- Sole member along one side of a bench printer's sheet-metal base. It ties together two feet, a hinge post and the table lock.
- Datum: below the middle of the printer's table, x lengthwise, y across. The room inside the base runs from x = -325 to 197, and out to y = -147.
- M10 foot studs at (-280, -130) and (180, -130), each with a tapped 5 mm boss welded underneath.
- Post at (-304, -130): 21 mm spigot on top, M8 screw from below.
- M6 lock stud at (0, -130), moving up to 10 in x and 5 in y, the two together never more than 10. A 32 mm plate on it pulls up on the underside with 830 N.
- Cross ribs stand on top at x = -255, -45 and 45.
- Adjuster housings, 38 wide, hang above at x = ±130, from y = -147 to -77. A finger must reach them from below during assembly.
- Welded in place; 600 a year.

The lock pull sizes this part. Between the ribs at ±45 it bends the plate with 830 × 90 / 4 = 18,700 N mm. An 80 mm wide plate keeps 63 mm beside the stud's slot, so 8 mm of S235 sees 28 MPa. At 3 mm it would be about 198, too near yield.

The shape is flat, so it is laser cut. It is 521 long, which leaves 0.5 mm at each end for fitting and welding.

The lock slot is 27 x 17, so the stud stays clear at every table position while the 32 mm plate still bears on both sides. Two windows of 56 x 30 let a finger hold each adjuster housing, with 12 mm of plate left at either edge.

The post seat, 21.2 across and 1 deep, is cut after welding, when the plate has stopped moving. The plate and boss are tapped as one, which gives each foot 13 mm of thread.

The part in FreeCAD (millimetres):

```python
"""Near rail."""

import FreeCAD as App
import Part
from FreeCAD import Vector

M4, M5, M6, M8, M10 = 4, 5, 6, 8, 10
CLEAR = {M4: 4.5, M5: 5.5, M6: 6.6, M8: 9}
BASE_L = 528
BASE_W = 300
BASE_FRONT = 200
BASE_X = BASE_FRONT - BASE_L / 2
SHEET = 3
PLATE, RAIL_W, WELD_GAP = 8, 80, 0.5  # sole rails and ribs
RAIL_Y, RAIL_WINDOW = (BASE_W - RAIL_W) / 2 - SHEET, (56, 30)  # a finger holds each adjuster housing through it
FOOT_XS, FOOT_Y = (-280, 180), 130
PAD_Y = 130
LOCK_AT = (0, -PAD_Y)
LOCK_WINDOW = (27, 17)  # clears the stud with all three adjusters at their ends
ADJUST_X = 130
POST_X = -304
POST_Y = 130
POST_SEAT_D = 21.2
POST_SEAT = 1
side = -1


def slot(x, y, length, width, angle=0):
    r = width / 2
    h = length / 2 - r
    outline = Part.Wire([
        Part.LineSegment(Vector(-h, -r, 0), Vector(h, -r, 0)).toShape(),
        Part.Arc(Vector(h, -r, 0), Vector(h + r, 0, 0), Vector(h, r, 0)).toShape(),
        Part.LineSegment(Vector(h, r, 0), Vector(-h, r, 0)).toShape(),
        Part.Arc(Vector(-h, r, 0), Vector(-h - r, 0, 0), Vector(-h, -r, 0)).toShape(),
    ])
    window = Part.Face(outline).extrude(Vector(0, 0, PLATE))
    window.rotate(Vector(0, 0, 0), Vector(0, 0, 1), angle)
    window.translate(Vector(x, y, 0))
    return window


rail_l = BASE_L - 2 * (SHEET + WELD_GAP)
rail = Part.makeBox(rail_l, RAIL_W, PLATE, Vector(BASE_X - rail_l / 2, side * RAIL_Y - RAIL_W / 2, 0))

cuts = [Part.makeCylinder(M10 / 2, PLATE, Vector(x, side * FOOT_Y, 0)) for x in FOOT_XS]
cuts.append(slot(*LOCK_AT, *LOCK_WINDOW))
for x in (-ADJUST_X, ADJUST_X):
    cuts.append(slot(x, -RAIL_Y, *RAIL_WINDOW, angle=90))
for cutter in cuts:
    rail = rail.cut(cutter)

rail = rail.cut(Part.makeCylinder(CLEAR[M8] / 2, PLATE, Vector(POST_X, side * POST_Y, 0)))
rail = rail.cut(Part.makeCylinder(POST_SEAT_D / 2, POST_SEAT, Vector(POST_X, side * POST_Y, PLATE - POST_SEAT)))

result = rail
Part.show(result)
```
